A fire nozzle changes from fog to jet by sliding this sleeve 20 mm forward on its barrel. Distances in mm from the barrel's collar, with the sleeve drawn back.
- Barrel: slide 83.8 across, waisted to 68 from 36 to 86.5, with a rubber wiper at 90 to 92; its mouth ends at 97, where a sheet of water leaves at 60° to the axis.
- A rubber buffer ring, 89 across and 3 thick, lies against the collar, which is 88 across; the sleeve ends its return on it and should hide it.
- Drive: a post 15 across on top at 62, its foot at radius 51, held by an M6 screw, whose end comes 1 mm through the bore, over the barrel's waist; 500 N peak.
- A rubber bumper, bore 104, sits from 81 to 99.
- Drawn back, it must break the sheet into fog; forward, it must gather a jet.
- Hands touch it; 300 a year.

Forward, the plain 84 bore stands 20 mm beyond the mouth and turns the sheet into a jet. Drawn back, the bore ends level with the mouth and opens at the same 60°, so the sheet runs on without striking an edge. It then meets 30 slots, 5 mm wide, and breaks up between the teeth.

The rear has a recess of 91, 3 deep, which covers the buffer while its floor stops on it. Behind the slide a short taper leads the bore over the wiper. The post stands in a milled pocket 16 across; from there to the bore 9 mm of wall hold the M6 thread. As the sleeve is fitted, this hole passes over the wiper, and a plain hole's sharp edge in the bore could cut the rubber. Its inner end therefore has a countersink 7 across, smoothed before anodising; about 8 mm of thread remain.

Outside, the sleeve widens from 96 at the rear to 109 at the front, which gives depth for the bumper's groove and for the teeth. It is turned from hollow 6061 bar, tumbled to break the edges that hands meet, and anodised.

CAD program (FreeCAD, mm):

```python
"""Pattern sleeve, drawn back. z runs forward along the jet, with the barrel's collar at z = 110; the post stands on +x."""

import math
import FreeCAD as App
import Part
from FreeCAD import Vector

SLEEVE_FROM = 110
SLIDE_D = 84
LIP_Z = 207
FOG_ANGLE = 60
FOG_SLOPE = 0.5 / math.tan(math.radians(FOG_ANGLE))  # rise of the lip's cone for each mm of diameter
SLEEVE_REAR_D = 96
SLEEVE_FRONT_D = 109
SLEEVE_TO = 219
TEETH, TOOTH_GAP, TEETH_BORE, TEETH_FLOOR = 30, 5, 98, 211.5  # the sheet runs off the cone between the teeth
BUMPER_D, BUMPER_GROOVE = 116, (104, 191, 209)
SLEEVE_BUFFER_T = 3
SLEEVE_BUFFER_ROOM = 91
POST_Z, POST_D, POST_SEAT = 172, 15, 51
POST_SINK_D = 7  # countersink at the inner end of the post's screw hole, smoothed: the wiper passes it as the sleeve is fitted
SLEEVE_OUT = [(SLEEVE_REAR_D - 2, SLEEVE_FROM), (SLEEVE_REAR_D, SLEEVE_FROM + 1), (SLEEVE_REAR_D, SLEEVE_FROM + 14), (SLEEVE_FRONT_D, BUMPER_GROOVE[1] - 3),
              (SLEEVE_FRONT_D, SLEEVE_TO - 3), (SLEEVE_FRONT_D - 5, SLEEVE_TO)]
SLEEVE_STEP = SLEEVE_FROM + SLEEVE_BUFFER_T
SLEEVE_IN = [(SLEEVE_BUFFER_ROOM, SLEEVE_FROM), (SLEEVE_BUFFER_ROOM, SLEEVE_STEP), (SLIDE_D + 1.6, SLEEVE_STEP), (SLIDE_D, SLEEVE_STEP + 2), (SLIDE_D, LIP_Z),
             (TEETH_BORE, LIP_Z + (TEETH_BORE - SLIDE_D) * FOG_SLOPE), (TEETH_BORE, SLEEVE_TO)]
AXIS_X = Vector(1, 0, 0)
AXIS_Z = Vector(0, 0, 1)


def half_section(outside, inside):
    """Half of a turned piece's section, from outlines of (diameter, z)."""
    points = [Vector(d / 2, 0, z) for d, z in outside + inside[::-1]]
    return Part.Face(Part.makePolygon(points + points[:1]))


def groove_section(groove, lip):
    """A square groove from its floor to the diameter lip."""
    floor, start, end = groove
    return half_section([(max(floor, lip), start), (max(floor, lip), end)], [(min(floor, lip), start), (min(floor, lip), end)])


sleeve = half_section(SLEEVE_OUT, SLEEVE_IN).revolve(Vector(0, 0, 0), AXIS_Z, 360)
sleeve = sleeve.cut(groove_section(BUMPER_GROOVE, BUMPER_D).revolve(Vector(0, 0, 0), AXIS_Z, 360))

# fog teeth
gap = Part.makeBox(20, TOOTH_GAP, 10, Vector(SLEEVE_FRONT_D / 2 - 10, -TOOTH_GAP / 2, TEETH_FLOOR))
sleeve = sleeve.cut([gap.rotated(Vector(0, 0, 0), AXIS_Z, i * 360 / TEETH) for i in range(TEETH)])

sleeve = sleeve.cut(Part.makeCylinder(POST_D / 2 + 0.5, 10, Vector(POST_SEAT, 0, POST_Z), AXIS_X))
sleeve = sleeve.cut(Part.makeCylinder(6 / 2, 12, Vector(POST_SEAT, 0, POST_Z), -AXIS_X))
# the countersink, 90 degrees, begun inside the bore so that it breaks the whole edge
sleeve = sleeve.cut(Part.makeCone(POST_SINK_D / 2 + 1, POST_SINK_D / 2 - 1, 2, Vector(SLIDE_D / 2 - 1, 0, POST_Z), AXIS_X))

result = sleeve.removeSplitter()
Part.show(result)
```
